Two springs side by side on a 3 mm hinge tube close a phone clamp: together they must press a front jaw on a phone with about 15 N when it is 7 mm thick and under 20 N when it is 9 mm, at 12.8 mm from the tube's axis. The jaw stands 1° open on the thin phone, 10° on the thick one and 13° at its stop. Each spring has 11 mm of length on the tube inside a round root of 5.3 mm inner radius, and pushes the two jaws' lower ends apart through slots 1.4 mm wide, 7.8 mm apart along the tube, which start 3 mm below its axis and whose floors lie 2.85 mm to either side of it. Opposite each slot, a rib of the other jaw cradles that end of the coil at a radius of 2.95 mm from the axis. At two per clamp that makes 60,000 a year.

Each spring owes half of 15 N × 12.8 mm, about 95 N mm, and that must grow little over 9° of opening. That calls for a soft torsion spring, wound up well before it starts to work.

I wind it from 1.1 mm stainless spring wire, which fits the 1.4 mm slots. With 6.5 turns on a mean diameter of 4.6 mm it gives about 2.5 N mm per degree. It is coiled with 37° less wrap than it has in the clamp. The pair then gives about 190 N mm on the thin phone and 240 on the thick one, or 15 and 19 N. At the stop the wire sees about 960 MPa, or 1,180 with the coil's curvature, which hard spring wire of this size bears.

The coil's bore is 3.5 mm, which leaves 0.25 mm all round the tube. The legs' push lays the coil's ends on the ribs, only 0.1 mm away, so it stays free of the tube as it tightens. A pitch of 1.2 mm keeps the turns from rubbing. Both legs are straight, stand square to the axis and end 4.3 mm below it, inside the root.

CAD program (CadQuery, mm):

```python
"""Jaw spring. A torsion spring, as fitted in the shut clamp, with the tube's axis along z: its two straight legs point down, toward -y, and press the jaws' lower ends apart."""

import cadquery as cq

TOE_IN = 3  # degrees that each shut jaw leans toward the other
JAW_SPRING_WIRE, JAW_SPRING_R, JAW_SPRING_PITCH, JAW_SPRING_TURNS = 1.1, 2.3, 1.2, 6.5
JAW_SPRING_LEG = 4.3
JAW_SPRING_WRAP = 360 * JAW_SPRING_TURNS - 2 * TOE_IN
JAW_SPRING_L = JAW_SPRING_PITCH * JAW_SPRING_WRAP / 360
LEG_TIPS = [
    cq.Vector(JAW_SPRING_R, -JAW_SPRING_LEG, 0),
    cq.Vector(
        *(
            cq.Location((0, 0, 0), (0, 0, 1), JAW_SPRING_WRAP)
            * cq.Location((JAW_SPRING_R, JAW_SPRING_LEG, JAW_SPRING_L))
        ).toTuple()[0]
    ),
]

coil = cq.Wire.makeHelix(JAW_SPRING_PITCH, JAW_SPRING_L, JAW_SPRING_R).Edges()[0]
start, end = coil.positionAt(0), coil.positionAt(1)
first = cq.Edge.makeLine(LEG_TIPS[0], start * 0.75 + LEG_TIPS[0] * 0.25)
last = cq.Edge.makeLine(end * 0.75 + LEG_TIPS[1] * 0.25, LEG_TIPS[1])
# the legs stand square to the coil's axis
first_bend = cq.Edge.makeSpline(
    [first.positionAt(1), start], tangents=[first.tangentAt(1), coil.tangentAt(0)]
)
last_bend = cq.Edge.makeSpline(
    [end, last.positionAt(0)], tangents=[coil.tangentAt(1), last.tangentAt(0)]
)
wire = cq.Wire.assembleEdges([first, first_bend, coil, last_bend, last])

result = (
    cq.Workplane("ZX", origin=LEG_TIPS[0].toTuple())
    .circle(JAW_SPRING_WIRE / 2)
    .sweep(wire, isFrenet=False, transition="transformed")
)
```
